- Closes one open edge of a robot link made of two bent side plates; a second piece closes the opposite edge.
- Distances are down from the link's top pivot. Bulkheads close the link at 200 and 900 mm.
- The side plates are 8 mm steel and 150 mm deep. Their inner faces are 184 mm apart down to 212 mm, draw in to 144 mm by 264 mm, stay so to 626 mm, and are back at 184 mm by 678 mm.
- When the robot swings its load, the link is twisted by up to 1.5 kN m, first one way, then the other.
- It works indoors, in carton dust.
- 400 a year.

Twist is the reason for this piece. Two separate 8 mm plates resist it only by their own thickness: 1.5 kN m would put about 230 MPa into them. Closed to a tube of 152 × 145 mm, the same torque makes a shear flow of 1,500,000 / (2 × 152 × 145) = 34 N/mm. In a 5 mm web that is 7 MPa.

So 5 mm of S235 is ample, and thick enough to weld to the 8 mm sides. It is laser-cut flat and needs no bending, because the plates' bends show only in its outline: 184 mm wide at the ends, 144 mm in the middle, with rounded corners where the plates turn.

It is one piece, 700 mm long, from bulkhead to bulkhead. There are no openings, since each would interrupt the shear flow.

The model, in CadQuery:

```python
"""Rear web."""

import math
import cadquery as cq

LINK_W = 150
SIDE_T = 8
WEB_T = 5
FORK_Y = 100
WAIST_Y = 80
REAR_JOGGLE = 212
FLARE = 626
JOGGLE_L = 52
JOGGLE_R = 16
BOX_START = 200
BOX_END = 900

joggle = REAR_JOGGLE

# The inner face of a side plate, as y and z, from the top down.
fork, waist = FORK_Y - SIDE_T, WAIST_Y - SIDE_T
shift = SIDE_T / 2 * math.tan(math.atan2(fork - waist, JOGGLE_L) / 2)
edge = [
    (fork, -BOX_START),
    (fork, -joggle + shift),
    (waist, -joggle - JOGGLE_L + shift),
    (waist, -FLARE - shift),
    (fork, -FLARE - JOGGLE_L - shift),
    (fork, -BOX_END),
]

web = (
    cq.Workplane("YZ")
    .workplane(offset=LINK_W / 2 - WEB_T)
    .polyline(edge + [(-y, z) for y, z in edge[::-1]])
    .close()
    .extrude(WEB_T)
)

# Bends at the waist, then at the fork
web = (
    web.edges("|X")
    .filter(lambda e: abs(e.Center().y) < waist + 0.01)
    .fillet(JOGGLE_R + SIDE_T / 2)
)
web = (
    web.edges("|X")
    .filter(lambda e: abs(e.Center().y) > fork - 0.01 and -BOX_END + 1 < e.Center().z < -BOX_START - 1)
    .fillet(JOGGLE_R - SIDE_T / 2)
)

result = web
```
